A concrete-levelling head, a little over 3 m wide, needs a backbone. From it hang a plow, an auger and a vibrating sole.

Datum: the backbone's centre; "ahead" is toward the plow.
- End plates close the head; their inner faces are 1,555 mm to each side.
- The head is hung from two pairs of upright plates, centred 1,240 mm to each side.
- Auger: 160 mm across, axis 155 mm ahead and 84 mm below. Stones need 30 mm of room round it.
- Vibrating sole: one edge 60 mm behind and 32 below, another 40 ahead and 62 below. It must not touch.
- Six cover straps bolt on top with M8, 10 mm behind the centre, at -1,100, -760, -255, 255, 660 and 955 mm.
- Load: 400 kg spread evenly, and 3 kN of drag backward. Sag between hangers: at most 2 mm.
- 60 a year.

Load comes from above and from the front, and the head may twist, so a square hollow section suits. Stock tube of 100 x 100 x 3 mm in S355 needs only a saw and six holes. It is cut to 3,110 mm, to stand between the end plates.

The neighbours limit its size. At 100 mm it stays 10 and 12 mm clear of the vibrating sole and 32 mm from the auger. A bigger tube would close those gaps.

The weight is 1.26 N/mm. Over 2,480 mm between hangers, with the overhanging ends helping, the tube sags 1.5 mm. Weight gives 26 MPa and drag 20, so 46 MPa at a corner: stiffness decides, not strength.

A 3 mm wall is too thin to tap for M8. The holes are therefore 11 mm, through the top wall only, for rivet nuts set from outside.

The part in CadQuery (millimetres):

```python
"""Head beam."""

import cadquery as cq

RIVET_HOLE = 11
MOUNT_L = 30
HEAD_W = 3050
HEAD_X = HEAD_W / 2 + MOUNT_L
BEAM_Y = -155
BEAM = (100, 100, 3)
STRAP_X = (-1100, -760, -255, 255, 660, 955)
STRAP_BOLTS = (68, -365, -165)


def box_tube(length, w, h, wall):
    """Cold-formed hollow section, outer corner radius twice the wall."""
    outer = cq.Workplane("XY").box(length, w, h).edges("|X").fillet(2 * wall)
    inner = cq.Workplane("XY").box(length, w - 2 * wall, h - 2 * wall).edges("|X").fillet(wall)
    return outer.cut(inner)


holes = (
    cq.Workplane("XY")
    .pushPoints([(x, STRAP_BOLTS[2] - BEAM_Y) for x in STRAP_X])
    .circle(RIVET_HOLE / 2)
    .extrude(BEAM[1])
)

result = box_tube(2 * HEAD_X, *BEAM).cut(holes)
```
